- Right-hand outer skin of a coffee machine, wiped daily and seen from the side and front.
- Datum: the lower front outer corner. The body runs 191 mm back and 184 mm up, from deck to cover seam.
- At the front it covers the corner as far as 12.5 mm in, where the drawer opening begins. The deck has a 1.2 × 2.6 mm slot there, centred 12.1 mm in and 4.9 mm back.
- Chassis bosses for 2.9 mm screws lie 20.75 mm in: two at the rear, 20 and 170 mm up, and one facing up at the top, 50 mm back.
- A 10 mm lever bar passes through 143 mm back and 157.5 mm up. Its collar covers 34 mm and is screwed to the chassis by 2.9 mm screws 11 mm fore and aft. The chassis alone must place the collar.
- Needs its own earth point for a 6.3 × 0.8 mm push-on terminal, reachable from above before the cover goes on.
- 20,000 a year.

No screw should show, so every fixing sits on a folded edge. I use 0.8 mm 304 sheet, blanked, pierced, bent and polished. Lips of 10 mm along top and bottom stiffen the large flat side.

The front edge wraps 12.5 mm round the corner and returns 6 mm, which gives the drawer opening a smooth edge. A small tab below the return drops into the deck slot and holds this corner without a screw. The rear flange is 25.75 mm deep, leaving 5 mm beyond the centres of its two screw holes. An ear on the top lip takes the third screw, under the cover.

The lever hole is 13.2 mm and the collar's screw holes are 4.7 mm, wide enough that the panel never pushes the collar aside. The collar hides them. The earth spade is cut from the same sheet beside the top lip, so it needs no joint.

The model, in CadQuery:

```python
"""Right panel."""

import math

import cadquery as cq

RIGHT, BACK, UP = cq.Vector(1, 0, 0), cq.Vector(0, 1, 0), cq.Vector(0, 0, 1)
LEFT = -RIGHT
SIDES = (1, -1)
SHEET = 0.8
BEND = 2 * SHEET  # outside radius
CORNER_GAP = 0.15  # corners are folded shut, not welded and ground
WALL = 2.5
CLEAR = 3.3
WIDTH = 150
BODY_DEPTH = 191
DECK_Z = 30
SEAM_Z = 214
RETURN_X = 62.5
LIP = 10
RETURN = 6
TAB = 2.2
SPADE_W = 6.3
SPADE_L = 8
SPADE_GAP = 1.2
SIDE_SPADE_Y = 104
AXIS_Z, PIVOT_Y = 187.5, 143
LEVER_D = 10
COLLAR_BORE = LEVER_D + 1.2
COLLAR_SCREW = 11
INNER_X = 53
EDGE_X = INNER_X + WALL / 2
EAR_Y = 50
REAR_SCREWS_Z = (50, 200)


def fold(corner, out, rise, height, length, leg=None):
    """A right-angle bend and its leg. The sheet runs `out` toward the sharp corner, and the leg rises from there."""
    section = cq.Plane(origin=corner, xDir=out, normal=out.cross(rise))
    r, t, k = BEND, SHEET, math.sqrt(0.5)
    bend = (
        cq.Workplane(section)
        .moveTo(-r, 0)
        .threePointArc((-r + r * k, r - r * k), (0, r))
        .lineTo(-t, r)
        .threePointArc((-r + (r - t) * k, r - (r - t) * k), (-r, t))
        .close()
        .extrude(length / 2, both=True)
    )
    upright = (
        cq.Workplane(section)
        .center(-t / 2, (r + height) / 2)
        .rect(t, height - r)
        .extrude((leg or length) / 2, both=True)
    )
    return bend.union(upright)


def pan(face, width, depth, ends, sides):
    """A sheet on `face` with four edges folded up; the two ends (+y, -y) cover the two sides (+x, -x)."""
    sheet = cq.Workplane(face).rect(width - 2 * BEND, depth - 2 * BEND).extrude(SHEET)
    for s, end, side in zip(SIDES, ends, sides):
        sheet = sheet.union(
            fold(face.origin + face.yDir * (s * depth / 2), face.yDir * s, face.zDir, end, width - 2 * BEND, width)
        ).union(
            fold(
                face.origin + face.xDir * (s * width / 2),
                face.xDir * s,
                face.zDir,
                side,
                depth - 2 * BEND,
                depth - 2 * (SHEET + CORNER_GAP),
            )
        )
    return sheet


lever = True

height, wrap, inset = SEAM_Z - DECK_Z, WIDTH / 2 - RETURN_X, WIDTH / 2 - EDGE_X
side_plane = cq.Plane(origin=(0, BODY_DEPTH / 2, height / 2), xDir=UP, normal=LEFT)
panel = pan(side_plane, height, BODY_DEPTH, (inset + 5, wrap - BEND), (LIP, LIP))
panel = panel.union(fold(cq.Vector(-wrap, 0, height / 2), LEFT, BACK, RETURN, height))

# tab into the deck
panel = panel.union(
    cq.Workplane("XY", origin=(-wrap, RETURN - TAB, -3)).box(SHEET, TAB, 3, centered=False)
)

# screw ear
panel = panel.union(
    cq.Workplane("XY", origin=(-inset, EAR_Y, height))
    .moveTo(0, 6)
    .lineTo(inset - LIP, 6)
    .lineTo(inset - LIP, -6)
    .lineTo(0, -6)
    .threePointArc((-6, 0), (0, 6))
    .close()
    .moveTo(0, 0)
    .circle(CLEAR / 2)
    .extrude(-SHEET)
)

# earth spade
panel = panel.union(
    cq.Workplane("XY", origin=(-LIP - SPADE_GAP - SPADE_W, SIDE_SPADE_Y, height))
    .moveTo(0, -SPADE_L)
    .lineTo(SPADE_W, -SPADE_L)
    .lineTo(SPADE_W, 0)
    .lineTo(SPADE_W + SPADE_GAP, 0)
    .lineTo(SPADE_W + SPADE_GAP, SPADE_W)
    .lineTo(0, SPADE_W)
    .close()
    .extrude(-SHEET)
)

panel = panel.cut(
    cq.Workplane("XZ", origin=(-inset, BODY_DEPTH, 0))
    .pushPoints([(0, z - DECK_Z) for z in REAR_SCREWS_Z])
    .circle(CLEAR / 2)
    .extrude(SHEET)
)

if lever:
    panel = panel.cut(
        cq.Workplane("YZ", origin=(0, PIVOT_Y, AXIS_Z - DECK_Z))
        .circle(COLLAR_BORE / 2 + 1)  # wide of lever and screws, so that the chassis alone places the collar
        .pushPoints([(-COLLAR_SCREW, 0), (COLLAR_SCREW, 0)])
        .circle(CLEAR / 2 + 0.7)
        .extrude(-SHEET)
    )

result = panel
```
